Design the piece that holds a centrifuge rotor down, drives it, and lets go when two fingers pinch it. Heights are from the rotor's underside, on the spin axis.

It grips a knurled brass insert, 10 mm across from −7.5 to +3.5, with a groove 2 mm wide and 0.8 deep starting at −3.2. The insert's cone above that stays bare, as does its set screw, at +1.5 facing −y.

The rotor has two openings at ±x, 7.8 mm wide at the bottom and narrowing by 3° a side. Their outer lips are 11.3 mm from the axis, with tops that start at +11.8 and rise outward at 30°. Between them a sleeve of 7.2 mm radius reaches +13.5.

Below, the motor's opening has a collar of 19.5 mm radius up to −5.5, on a tower top at −7.5. Spills must stay out, though the shaft wobbles by 2 mm. Torque is up to 25 N mm at 12,000 rpm. 10,000 a year.

Pinching means springs, so the hub has two upright tabs of acetal, which bends often without tiring. It is moulded round the insert, filling the groove and knurl, with 3 mm of plastic round the brass.

The tabs are 1.8 mm thick and reach +18.5, above the sleeve, where fingers find them. Their barbs stand out 1.2 mm and must bend in by 1.1 mm to pass the lips. Over 12.9 mm of free length that strains the root by 1.5 × 1.8 × 1.1 / 12.9² ≈ 1.8%. Acetal bears that often only at a rounded root: sharp corners would concentrate the strain and crack with use. So the inner and outer faces of both tabs run into the flange in radii of 0.8 mm, for which the gap under the rotor and its openings have room.

The barbs' undersides slope at 30° like the lips, and sit slightly low, so a seated rotor holds each tab bent by 0.3 mm and is wedged down. Spinning throws the tabs outward and tightens the grip. The tabs' sides drive the rotor as keys.

A closed flange of 23.5 mm radius covers the motor's opening. Its turned-down edge runs 2 mm outside the collar, 0.5 mm above the collar's top and 2.5 mm above the tower, which leaves room for the wobble.

The model, in OpenSCAD:

```openscad
// Hub.

$fn = 180;

INSERT_D = 10;
INSERT_Z = -7.5;
GROOVE_Z = -3.2;
GROOVE_W = 2;
// the brass cone that centres and carries the rotor
CONE_Z = 3.5;
CONE_H = 8;
CONE_ANGLE = 15;
FLANGE_R = 23.5;
FLANGE_Z = -0.5;
FLANGE_T = 2.7;
DRIP_Z = -5;
HUB_R = 8;
HUB_FILLET = 1;
TAB_X = 9.4;
TAB_T = 1.8;
TAB_W = 7.6;
TAB_H = 18.5;
TAB_TAPER = 3;
TAB_FILLET = 0.8;
// the sloping barbs wedge the rotor onto the cone, the more so at speed
BARB = 1.2;
BARB_SLOPE = 30;
BARB_PRELOAD = 0.3;
LIP_Z = 11.8;

out = TAB_X + TAB_T;
root = FLANGE_Z - 1;
under = FLANGE_Z - FLANGE_T;
barb = LIP_Z - (BARB_PRELOAD + 0.1) * tan(BARB_SLOPE);
tip = barb + BARB * tan(BARB_SLOPE);

// A box, centred on z, that narrows by its draft from z0 toward z1.
module block(x, y, z0, z1, draft = 0) {
    inset = 2 * (z1 - z0) * tan(draft);
    translate([0, 0, z0])
        linear_extrude(z1 - z0, scale = [(x - inset) / x, (y - inset) / y])
            square([x, y], center = true);
}

// The insert's half section from outside: its groove and knurl key it in the hub, and its cone stands bare.
module insert_blank() {
    r = INSERT_D / 2;
    top = CONE_Z + CONE_H;
    polygon([
        [0, INSERT_Z], [r - 0.3, INSERT_Z], [r, INSERT_Z + 0.3],
        [r, GROOVE_Z], [r - 0.8, GROOVE_Z],
        [r - 0.8, GROOVE_Z + GROOVE_W], [r, GROOVE_Z + GROOVE_W],
        [r, CONE_Z], [r - CONE_H * tan(CONE_ANGLE), top], [0, top]
    ]);
}

// The radius at the root of a tab's face at x, inner (side -1) or outer (side 1); its foot sinks just into the flange's sloping top.
function root_fillet(x, side) =
    let (
        foot = x + side * TAB_FILLET,
        fall = 0.6 / (FLANGE_R - 0.1 - INSERT_D / 2),
        z = FLANGE_Z - fall * (norm([foot, TAB_W / 2]) - INSERT_D / 2),
        steps = 16
    )
    [for (i = [0 : steps])
        let (a = 45 + side * (i * 90 / steps - 45))
        [foot - side * TAB_FILLET * sin(a), z + TAB_FILLET * (1 - cos(a))]];

// keys and catches at once, drawn as moulded: the seated rotor holds them bent by the preload
module tabs() {
    intersection() {
        rotate([90, 0, 0])
            linear_extrude(2 * TAB_W, center = true)
                for (side = [0, 1])
                    mirror([side, 0])
                        polygon(concat(
                            root_fillet(TAB_X, -1),
                            [[TAB_X - TAB_FILLET, root], [out + TAB_FILLET, root]],
                            root_fillet(out, 1),
                            [[out, barb],
                             [out + BARB, tip], [out + BARB, tip + 0.2],
                             [out - 0.1, tip + 2.8],
                             [out - 0.4, TAB_H], [TAB_X + 0.2, TAB_H]]
                        ));
        block(30, TAB_W, root, TAB_H, TAB_TAPER);
    }
}

// Half section of the hub and its flange, with a fillet where they meet.
module hub_profile() {
    lean = atan(0.2 / (under - INSERT_Z - 1));
    fillet_x = HUB_R + HUB_FILLET / tan((90 + lean) / 2);
    steps = 16;
    polygon(concat(
        [[0, INSERT_Z + 1], [HUB_R - 0.2, INSERT_Z + 1]],
        [for (i = [0 : steps])
            let (a = 180 - lean - i * (90 - lean) / steps)
            [fillet_x + HUB_FILLET * cos(a), under - HUB_FILLET + HUB_FILLET * sin(a)]],
        [[FLANGE_R - 2, under], [FLANGE_R - 1.8, DRIP_Z], [FLANGE_R, DRIP_Z],
         [FLANGE_R - 0.1, FLANGE_Z - 0.6], [INSERT_D / 2, FLANGE_Z], [0, FLANGE_Z]]
    ));
}

// an umbrella without openings over the motor's throat
module hub() {
    rotate_extrude()
        difference() {
            hub_profile();
            insert_blank();
        }
    tabs();
}

hub();
```
